Two pins on a robot's lower arm stop the forearm at the ends of its swing, which makes 600 a year. Each sits in a blind 24 mm bore in an iron boss, reamed 24.5 mm deep from the boss's face, and carries a polyurethane sleeve of 24 mm bore and 22 mm length above that face; the forearm pushes against it about 15 mm up, at 136 mm or more from the elbow axis, with up to 1,500 N m from the motor; its flanks slant, so the line of the push passes the axis at 62 mm or more. A pin bent in a crash has to come out on site, from the front only.

The motor can push with 1,500 / 0.062 = 24 kN. At 15 mm above the boss that bends a 24 mm pin to about 270 MPa, under the 345 MPa at which S355 of this thickness yields, so it stays straight under the motor alone. In a harder crash it should bend and not snap, hence soft S355.

It is a plain cylinder, 46 mm long: 24 in the bore and 22 outside for the sleeve. One diameter serves both, so it is turned and parted from bar with no step. At 24.06 mm it is a press fit in the arm and needs no screw.

The bore is blind, so the pin cannot be driven out from behind. An M12 thread, 16 mm deep in its outer end, takes a puller. The drilled hole ends at about the boss's face, so the section that carries the bending there stays solid.

The part in FreeCAD (millimetres):

```python
"""Elbow stop pin, drawn downward from its outer end at z = 0; the boss's face is at z = -22."""

import math
import FreeCAD as App
import Part
from FreeCAD import Vector

STOP_SLEEVE = (24, 34, 22)
STOP_PRESS = 0.06
ELBOW_PIN = 46
PULLER_THREAD = (12, 16)
METRIC = {12: (1.75, 13.5, 18, 10)}
DRILL_POINT = 140


def elbow_pin():
    pin = Part.makeCylinder((STOP_SLEEVE[0] + STOP_PRESS) / 2, ELBOW_PIN, Vector(0, 0, -ELBOW_PIN))
    rims = [e for e in pin.Edges if isinstance(e.Curve, Part.Circle)]
    return pin.makeChamfer(1, rims)


def tapped(d, thread):
    """A tapped hole down from z = 0, with its core drilled deeper than the thread."""
    pitch = METRIC[d][0]
    depth = thread + math.ceil(2 * pitch)
    core = round(d - pitch + 0.01, 1) / 2
    point = core / math.tan(math.radians(DRILL_POINT / 2))
    wide = Part.makeCylinder(d / 2, thread, Vector(0, 0, -thread))
    drill = Part.makeCylinder(core, depth, Vector(0, 0, -depth))
    tip = Part.makeCone(0, core, point, Vector(0, 0, -depth - point))
    return wide.multiFuse([drill, tip]).removeSplitter()


result = elbow_pin().cut(tapped(*PULLER_THREAD)).removeSplitter()
Part.show(result)
```
